A delivery robot's 4.5 kg battery must slide out backward for service, with the robot on its wheels. This part carries it along the steel floor plate. Datum: the pack's centre, on the floor's upper face; y points backward.

- Pack: 110 × 240 × 104 mm, with M4 threads 8 mm deep in its underside at (±32, ±95).
- Headroom for part and pack: 111 mm.
- Front: an end wall from y −125 to −127 has a slot 30.8 wide and 4.4 high at floor level. The front must be held down there.
- Rear: a 2 mm hatch foot presses on the part. Floor threads M4 lie at (±16, 255), and the floor ends at y 263.
- Screw tips 4 mm across stand 1 mm out of the floor at (±48, 234) and (±48, 252).
- A hand must be able to pull it out and lift its rear end.
- 3,000 a year.

The floor carries the battery in use, so a flat plate is enough: 4 mm 5052 aluminium, laser-cut, with no bends. With the pack it stands 108 mm high under the 111 mm limit.

It is 88 mm wide, narrower than the pack, and so passes the screw tips with 2 mm to spare on each side. A tongue 30 mm wide enters the end wall's slot and reaches 3 mm beyond it, which holds the front down without a screw. The tail runs to y 262 and has two 4.5 mm holes, so the hatch's screws clamp it to the floor.

The pack's four screws are countersunk from below, since the underside must slide. Their 9.4 mm countersinks sink the heads about 0.2 mm.

A hole of 60 × 24 mm behind the pack takes the fingers. The floor closes it from below until the drawer is 53 mm out, so at first the fingertips pull on its 4 mm edge. Left sharp from the laser, that edge could cut them, and the tail's could cut the hand that lifts it: the hole and the whole outline therefore have a 0.3 mm chamfer on both faces, which leaves 3.4 mm of flat edge to pull on. Lifting the tail takes at most half the weight, 22 N. At the rear pack screws, 167 mm from the tail's end, that bends the plate with about 20 MPa.

CAD program (build123d, mm):

```python
"""Battery drawer."""

from functools import cache
from build123d import *

SIDES = (1, -1)  # left, right
CLEAR = {2.2: 2.4, 3: 3.4, 3.5: 3.9, 4: 4.5, 5: 5.5, 6: 6.6}  # clearance hole for each screw
COUNTERSINK = 9.4
BULKHEAD_Y = 244
BATTERY = (110, 240, 104)
DRAWER_W, DRAWER_T, DRAWER_TAIL, TONGUE = 88, 4, 262, (30, 10)  # the battery slides out backward on it, between the rear castors
PACK_SCREWS = [(x, y) for x in (32, -32) for y in (95, -95)]
HATCH_FEET = [(x, 255) for x in (16, -16)]
EDGE_BREAK = 0.3  # chamfer on the edges that a hand meets
CUT = Mode.SUBTRACT


def outline(plane, points, r=0.0):
    """A sketch of a polygon with rounded corners."""
    with BuildSketch(plane) as sketch:
        with BuildLine():
            Polyline(*points, close=True)
        make_face()
        if r:
            fillet(sketch.vertices(), r)
    return sketch.sketch


def pad(plane, w, h, r, at=(0, 0)):
    """A sketch of a rounded rectangle."""
    with BuildSketch(plane) as sketch:
        with Locations(at):
            RectangleRounded(w, h, r)
    return sketch.sketch


@cache
def drawer_blank():
    half, nose = TONGUE[0] / 2, -BATTERY[1] / 2
    side = [(half - 3, nose - TONGUE[1]), (half, nose - TONGUE[1] + 3), (half, nose), (DRAWER_W / 2, nose), (DRAWER_W / 2, DRAWER_TAIL)]
    with BuildPart() as drawer:
        extrude(outline(Plane.XY, [(s * x, y) for s in SIDES for x, y in side[::s]], 2), amount=DRAWER_T, dir=(0, 0, 1))
        extrude(pad(Plane.XY, 60, 24, 10, (0, BULKHEAD_Y - 22)), amount=DRAWER_T, mode=CUT)  # for the fingers
        with Locations(*HATCH_FEET):
            Hole(CLEAR[4] / 2)
    return drawer.part


@cache
def make_battery_drawer():
    with BuildPart() as drawer:
        add(drawer_blank())
        rims = drawer.edges().filter_by(lambda e: not e.is_closed).group_by(Axis.Z)  # finger hole and outline, without the screw holes
        chamfer(rims[0] + rims[-1], EDGE_BREAK)
        with Locations(*[Pos(*at) * Rot(180, 0, 0) for at in PACK_SCREWS]):
            CounterSinkHole(CLEAR[4] / 2, COUNTERSINK / 2, counter_sink_angle=90)
    return drawer.part


result = make_battery_drawer()
```
